A meter's coil gets its current through two hairsprings. This piece holds the outer end of one, and a lead is soldered to it. Each meter takes two, so 100,000 a year.

Datum: the axis, and the face on which the piece lies; the spring is below that face.

- It fits round a 3.1 mm shoulder. At the front it is turned by hand to set the zero, under a spring washer; at the rear it is clamped.
- The front shoulder is 0.85 mm high; leave 0.3 for the washer. The rear one is 0.25 high, and the piece must stand above it to be clamped.
- The front support is a bar 5.2 mm wide and 1.2 thick.
- The spring's strip is 0.3 mm wide, centred 3.15 below the datum face, its outer side at 3.3 mm radius.
- On the spring's side a lamp limits the radius to 4.8 mm.
- At the front the needle sweeps under the piece, 3.8 mm below the datum face.
- At the rear, slots 2.1 mm wide key it, on the spring's side and opposite.
- Current 0.5 mA. A magnet is near.

The lead, the spring and the adjusting hand all meet here, so the piece must solder well and stay stiff. It is stamped from 0.4 mm brass, which is non-magnetic and fits under the washer, and then tinned.

A ring 5.2 mm across with a 3.2 mm hole turns on the shoulder. On one side a tab 1 mm wide bends down past the bar. Its inner face stands at 3.3 mm radius, where the spring lies flat against it for soldering, and it ends 3.4 mm down, just past the strip and 0.4 clear of the needle. The bend's inner radius equals the thickness. At 3.7 mm its outer face clears the lamp by 1.1.

Opposite, an arm 2 mm wide carries a 0.8 mm eye, 5.2 from the axis. There the lead can be soldered away from the ring, and a finger or tweezers can turn the piece. Arm and tab both pass the rear slots, so one shape serves both ends.

CAD program (CadQuery, mm):

```python
"""Spring anchor. Zero lever in front, live anchor behind: the bent tab carries a hairspring's outer end."""

import cadquery as cq

BRIDGE_W = 5.2
LEVER_T, LEVER_HOLE, LEVER_W, LEVER_EYE, EYE_D = 0.4, 3.2, 2, 5.2, 0.8
TAB_W = 1
TAB_R = 3.3
TAB_L = 3.4


def lever_blank():
    disc = cq.Workplane("XY").circle(BRIDGE_W / 2).extrude(LEVER_T)
    arm = (
        cq.Workplane("XY")
        .center(0, -LEVER_EYE / 2)
        .slot2D(LEVER_EYE + LEVER_W, LEVER_W, 90)
        .extrude(LEVER_T)
    )
    # round the two corners where the arm leaves the disc
    corner_y = -((BRIDGE_W / 2) ** 2 - (LEVER_W / 2) ** 2) ** 0.5
    corners = cq.selectors.BoxSelector(
        (-LEVER_W / 2 - 0.1, corner_y - 0.1, -LEVER_T),
        (LEVER_W / 2 + 0.1, corner_y + 0.1, 2 * LEVER_T),
    )
    blank = disc.union(arm).edges("|Z").edges(corners).fillet(0.5)

    bore = cq.Workplane("XY").circle(LEVER_HOLE / 2).extrude(LEVER_T)
    eye = cq.Workplane("XY").center(0, -LEVER_EYE).circle(EYE_D / 2).extrude(LEVER_T)
    return blank.cut(bore).cut(eye)


# bent tab, drawn from the side
tab = (
    cq.Workplane("YZ")
    .moveTo(BRIDGE_W / 2 - LEVER_T, 0)
    .lineTo(TAB_R - LEVER_T, 0)
    .tangentArcPoint((TAB_R, -LEVER_T), relative=False)
    .lineTo(TAB_R, -TAB_L)
    .lineTo(TAB_R + LEVER_T, -TAB_L)
    .lineTo(TAB_R + LEVER_T, -LEVER_T)
    .tangentArcPoint((TAB_R - LEVER_T, LEVER_T), relative=False)
    .lineTo(BRIDGE_W / 2 - LEVER_T, LEVER_T)
    .close()
    .extrude(TAB_W / 2, both=True)
)

result = lever_blank().union(tab)
```
